Housing for the upper bearing of an upright film roller. An electromagnetic brake sits on the same axis, on the other side of the plate.

Heights are from the plate's underside.

- Plate: 4 mm steel with a 46 mm laser-cut hole.
- Brake, on top of the plate: flange 84 mm across with four 4.5 mm holes on a 72 mm circle. Its spigot reaches 2 mm down into the plate's hole. M4 × 16 screws come from above through flange (3 mm) and plate.
- Bearing 6203: 17 × 40 × 12. This bearing locates the roller along its axis, and its top should stand 1.5 mm above the plate's underside.
- Roller: its end face turns 20 mm below the plate; a 22 mm neck rises to the bearing.
- Load: 100 N across the axis from the film, and the roller's weight of about 30 N down.
- 120 a year.

Bearing and brake must share one axis, so the cup's spigot and seat are turned together from aluminium 6061.

The body is 84 mm across, like the brake's flange, and 18 mm high, which leaves 2 mm above the turning roller. Its 45.8 mm spigot centres it in the plate's hole. The spigot is only 1.5 mm long. The brake's spigot takes 2 of the plate's 4 mm, so 0.5 mm stays free and the screws clamp the plate, not the spigots.

The seat is 39.99 mm for a light press and 12 mm deep, so the bearing ends flush with the spigot. Below it a 34 mm bore leaves a ledge 3 mm wide, which carries the roller's weight, and clears the 22 mm neck by 6 mm all round.

Four M4 holes on the 72 mm circle are tapped in a jig. The screws reach 9 mm into them, more than twice their diameter, which suits aluminium.

The part in build123d (millimetres):

```python
"""Bearing cup. It stands on z = 0 with its spigot up; the plate's underside is at z = 18."""

from build123d import *

CUT = Mode.SUBTRACT
SEAT = 0.01
PILOT_GAP = 0.2  # on the diameter, between a spigot and its laser-cut hole
BEARING = {6001: (12, 17.1, 28, 8), 6203: (17, 24.4, 40, 12)}  # bore, inner ring, outside, width
CUP_D = 84
CUP_H = 18
CUP_BORE = 34
CUP_BOLTS = 72
CUP_SEAT = 46
CUP_SPIGOT = 1.5
BEARING_CUP = (BEARING[6203][2] - SEAT, BEARING[6203][3])


def around(place, circle, count=4, start=45):
    return [place * Rot(0, 0, start + 360 / count * k) * Pos(circle / 2, 0) for k in range(count)]


OVER = Rot(180, 0, 0)
CUP_HOLES = around(OVER, CUP_BOLTS)


def outline(plane, *corners):
    """A closed sketch through corners (u, v), or (u, v, radius) where one is rounded."""
    with BuildSketch(plane) as sketch:
        with BuildLine():
            Polyline(*[corner[:2] for corner in corners], close=True)
        make_face()
        for u, v, radius in (corner for corner in corners if len(corner) > 2):
            fillet(sketch.vertices().sort_by_distance((u, v))[0], radius)
    return sketch.sketch


def stepped(*steps):
    """Half the section of a turned piece that stands on z = 0, from (diameter, length) of each step."""
    corners, z = [(0, 0)], 0
    for d, length in steps:
        corners += [(d / 2, z), (d / 2, z + length)]
        z += length
    return outline(Plane.XZ, *corners, (0, z))


def holes(d, places, depth=30):
    """A hole from each place, the way that a screw goes in."""
    with Locations(*places):
        Cylinder(d / 2, depth, align=(Align.CENTER, Align.CENTER, Align.MAX), mode=CUT)


def chamfer_ends(piece, size):
    rims = piece.edges().filter_by(GeomType.CIRCLE).group_by(Axis.Z)
    chamfer(rims[0] + rims[-1], size)


def cup_for(seat, depth):
    with BuildPart() as cup:
        revolve(stepped((CUP_D, CUP_H), (CUP_SEAT - PILOT_GAP, CUP_SPIGOT)), Axis.Z)
        holes(seat, [Pos(0, 0, CUP_H + CUP_SPIGOT)], depth)
        holes(CUP_BORE, [OVER])
        chamfer_ends(cup, 0.5)
        holes(4, CUP_HOLES)
    return cup.part


result = cup_for(*BEARING_CUP)
```
